Five aluminium fan blades, 0.8 mm thick and 14 g each, are to be joined to a hub and held at a pitch of 32 degrees, turning at 1,500 rpm with up to 0.4 N m. From the hub's axis as datum, each blade has three 3 mm rivets, at 46, 54 and 62 mm outward, the middle one 8 mm further along the chord; the hub has a 12.8 mm spigot, 3.7 mm long, with a flat 5.5 mm from the axis, which is staked over behind the part. The part must hide behind blades that start 22 mm out, runs in room air, and is needed 30,000 times a year.

The part sets the pitch of all five blades, so they should come from one tool. It is stamped from 2 mm DC01 steel, in a die that cuts, pierces and bends it, and then painted.

Five arms reach out to 68 mm. Each is wide at the root and 10 mm wide at its end, with one straight edge on a radius. From that edge a pad, 28 x 20 mm, is bent by 32 degrees. A straight bend line on the radius gives a flat pad, which suits the blade's flat land, and the pad holds all three 3.2 mm rivet holes.

At 1,500 rpm a blade pulls with 0.014 kg x 0.08 m x 157² = 28 N. Over the arm's 10 x 2 mm that is 1.4 MPa, but the pull is not in line with the arm and bends it too. Where the pad begins, 40 mm out, the arm is 13 x 2 mm, and the pull passes about 6 mm behind its middle and 14 mm to the side. That gives 28 N x 6 mm / 8.7 mm³ + 28 N x 14 mm / 56 mm³ = 26 MPa, or 27 MPa with the direct pull. DC01 yields at 140 MPa or more, so strength is no issue.

The centre hole is a D, 13 mm across with its flat 5.6 mm from the axis. It slips over the spigot with 0.1 mm to spare, and staking fills that. The flat carries the torque.

The model, in CadQuery:

```python
"""Spider."""

import math

import cadquery as cq

BLADES = 5
BLADE_PITCH = 32
SPIDER_T = 2
SPIDER_R = 68
ARM_W = 10
PAD_W = 28
PAD_L = 20
RIVET_HOLE = 3.2
RIVETS = [(6, 46), (6, 62), (14, 54)]
SPIGOT_FLAT = 5.5
SPIDER_HOLE = (13, SPIGOT_FLAT + 0.1)  # staking swells the spigot to fill it


def d_shape(d, flat):
    half = math.sqrt((d / 2) ** 2 - flat**2)
    return cq.Workplane("XY").moveTo(flat, half).threePointArc((-d / 2, 0), (flat, -half)).close()


def turned(x, y, angle):
    a = math.radians(angle)
    return x * math.cos(a) - y * math.sin(a), x * math.sin(a) + y * math.cos(a)


ARM, ARMS = [(18, 0), (SPIDER_R, 0), (SPIDER_R, ARM_W)], range(0, 360, 360 // BLADES)
ARM_ROUNDING = 2
SPIDER = [turned(x, y, a) for a in ARMS for x, y in ARM]
PAD_MID = SPIDER_R - PAD_W / 2

# The corners where the pads join the arms, at SPIDER_R, stay sharp
spider = (
    cq.Workplane("XY")
    .polyline(SPIDER)
    .close()
    .extrude(SPIDER_T)
    .edges("|Z")
    .filter(lambda e: abs(math.hypot(e.Center().x, e.Center().y) - SPIDER_R) > 0.1)
    .fillet(ARM_ROUNDING)
)

# One pad, folded down about y with an inside radius of one thickness
bend = (
    cq.Workplane("YZ")
    .moveTo(PAD_MID, SPIDER_T / 2)
    .rect(PAD_W, SPIDER_T)
    .revolve(BLADE_PITCH, (0, -SPIDER_T, 0), (1, -SPIDER_T, 0))
)
rivet_holes = cq.Workplane("XY").pushPoints(RIVETS).circle(RIVET_HOLE / 2).extrude(SPIDER_T)
pad = (
    cq.Workplane("XY", origin=(0, PAD_MID, 0))
    .box(PAD_L, PAD_W, SPIDER_T, centered=(False, True, False))
    .edges("|Z and >X")
    .fillet(2 * SPIDER_T)
    .cut(rivet_holes)
    .rotate((0, 0, -SPIDER_T), (0, 1, -SPIDER_T), BLADE_PITCH)
    .union(bend)
)

for a in ARMS:
    spider = spider.union(pad.rotate((0, 0, 0), (0, 0, 1), a - 90))

result = spider.cut(d_shape(*SPIDER_HOLE).extrude(SPIDER_T))
```
